Four quadcopter arms meet at the craft's centre, clamped between two flat plates. A key is needed there to stop neighbouring roots sliding along each other.

1. The arms are 6 mm thick. Their roots fill the four quadrants and butt along the x and y axes. They reach 22 mm out along x and 19 mm along y, and can be notched to suit the key.
2. An M3 bolt passes through the centre.
3. The plates must press on the arms, not on the key.
4. With its screws out, each arm must slide off diagonally while the key stays.
5. Load: 50 N sideways at a motor 112.5 mm from the centre. At worst the arm turns about a screw 33 mm from the centre, which puts about 155 N on the key.
6. Needed: 300 a year.

A cross with round heads answers this. Each head lies half in one arm and half in the next, so neither can slide along the joint, while the round shape still lets an arm leave diagonally.

The heads are 8 mm across, centred 11 mm out. They end at 15 mm, leaving about 4 mm of arm beyond them on the shorter joint.

If one leg takes the full 155 N, the lever from hub to head is 6.5 mm. On a leg 4.5 mm wide and 5.9 mm thick that is about 51 MPa, a small part of what 7075-T6 bears. Fillets of 1.6 mm ease the corners between legs, hub and heads.

Thickness is 5.9 mm, 0.1 mm under the arms, so the plates grip the arms first. The key is milled from solid and anodised, with 0.3 mm chamfers to lead it into the notches. The centre hole is 3.2 mm.

CAD program (FreeCAD, mm):

```python
"""X lock. Its four heads key the arm roots to each other; a little thinner than they, so that the plates bear on the arms."""

import math

import FreeCAD as App
import Part
from FreeCAD import Vector

M3_HOLE = 3.2
LOCK_T = 5.9
LOCK_LEG = 11
LOCK_LEG_W = 4.5
LOCK_HEAD_D = 8
LOCK_HUB_D = 9
LOCK_FILLET = 1.6
LOCK_LEAD = 0.3


def arc_middle(center, start, end, radius):
    direction = (start - center) + (end - center)
    direction.normalize()
    return center + direction * radius


def lock_outline():
    hub_r = LOCK_HUB_D / 2
    head_r = LOCK_HEAD_D / 2
    head = Vector(LOCK_LEG, 0, 0)

    # fillet centres, beside the leg along +X
    y = LOCK_LEG_W / 2 + LOCK_FILLET
    c1 = Vector(math.sqrt((hub_r + LOCK_FILLET) ** 2 - y ** 2), y, 0)
    c2 = Vector(LOCK_LEG - math.sqrt((head_r + LOCK_FILLET) ** 2 - y ** 2), y, 0)

    # tangent points from the hub, along the leg, to the head
    p1 = c1 * (hub_r / (hub_r + LOCK_FILLET))
    p2 = Vector(c1.x, LOCK_LEG_W / 2, 0)
    p3 = Vector(c2.x, LOCK_LEG_W / 2, 0)
    p4 = head + (c2 - head) * (head_r / (head_r + LOCK_FILLET))
    m1 = arc_middle(c1, p1, p2, LOCK_FILLET)
    m2 = arc_middle(c2, p3, p4, LOCK_FILLET)
    q1, n1, q2, q3, n2, q4 = [Vector(p.x, -p.y, 0) for p in (p1, m1, p2, p3, m2, p4)]

    diagonal = hub_r * math.sqrt(0.5)
    leg = [
        Part.Arc(q1, n1, q2).toShape(),
        Part.LineSegment(q2, q3).toShape(),
        Part.Arc(q3, n2, q4).toShape(),
        Part.Arc(q4, Vector(LOCK_LEG + head_r, 0, 0), p4).toShape(),
        Part.Arc(p4, m2, p3).toShape(),
        Part.LineSegment(p3, p2).toShape(),
        Part.Arc(p2, m1, p1).toShape(),
        Part.Arc(p1, Vector(diagonal, diagonal, 0), Vector(p1.y, p1.x, 0)).toShape(),
    ]
    edges = [e.rotated(Vector(0, 0, 0), Vector(0, 0, 1), 90 * i) for i in range(4) for e in leg]
    return Part.Face(Part.Wire(edges))


lock = lock_outline().extrude(Vector(0, 0, LOCK_T))
rims = [e for e in lock.Edges if abs(e.CenterOfMass.z - LOCK_T / 2) > LOCK_T / 4]
lock = lock.makeChamfer(LOCK_LEAD, rims)
lock = lock.cut(Part.makeCylinder(M3_HOLE / 2, LOCK_T + 2, Vector(0, 0, -1)))

result = lock
Part.show(result)
```
